A toothed belt, AT5 and 10 mm wide, pulls the carriage that moves a delivery robot's box. The belt lies teeth down in an aluminium shelf on the carriage, which has seven matching gaps. Your part keeps the teeth in those gaps.

Take the belt's centreline as datum. The shelf is 35 mm long in the belt's direction and extends 13 mm to one side and 16.5 mm to the other. It has M3 threads 9.5 mm to either side, halfway along. The belt's back stands 0.1 mm above the shelf before clamping. A fixed deck plate passes 7.5 mm above the shelf, and screw heads must clear it too.

The belt pulls with up to 220 N, in both directions; its tooth flanks slope at about 25 degrees. The belt is changed in service. Some damp gets in. One a robot, 100 a year.

The sloping flanks turn part of the pull into lift: 220 × tan 25° = 103 N. The clamp has to hold that down between two screws 19 mm apart.

A flat plate does it. In S235, 1.9 mm thick and 35 mm long, its section modulus is 21 mm³. With the load spread over the belt's width the moment is about 360 N mm, which gives 17 N/mm². Along the belt the screws hold the plate only in the middle, so each half overhangs by 17.5 mm under half the lift: 51.5 × 8.75 = 450 N mm. Across the two holes the section modulus is 11.6 mm³, which gives 39 N/mm², the highest stress in the plate and far below the 235 at which S235 yields. It is stiff enough to press the belt evenly, and it leaves 5.6 mm below the deck plate for low-headed screws.

It covers all 35 mm of the shelf, so every one of the seven teeth is held. At 26 mm wide it rests on the shelf on both sides of the belt, which limits the squeeze to the 0.1 mm by which the belt stands proud.

The plate is laser cut with two 3.4 mm holes and 2 mm corner radii, then zinc plated against damp. It is symmetrical and can't be fitted wrongly.

The model, in OpenSCAD:

```openscad
// Belt clamp. The belt runs along x with its centreline at y = 26; z = 0 lies on the shelf.

$fn = 96;

STRAP_T = 1.9;
BELT_Y = 26;
CATCH_L = 35;
CLAMP_W = 26;
CLAMP_R = 2;
CLAMP_HOLE = 9.5;
CLAMP_SCREW_Y = [BELT_Y - CLAMP_HOLE, BELT_Y + CLAMP_HOLE];
CLEAR_3 = 3.4;

// A flat piece with round holes of diameter d at the given places; the outline is the child.
module plate(thickness, d, places) {
    linear_extrude(thickness)
        difference() {
            children();
            for (p = places)
                translate(p) circle(d = d);
        }
}

plate(STRAP_T, CLEAR_3, [for (y = CLAMP_SCREW_Y) [0, y]])
    translate([0, BELT_Y])
        offset(r = CLAMP_R) offset(delta = -CLAMP_R)
            square([CATCH_L, CLAMP_W], center = true);
```
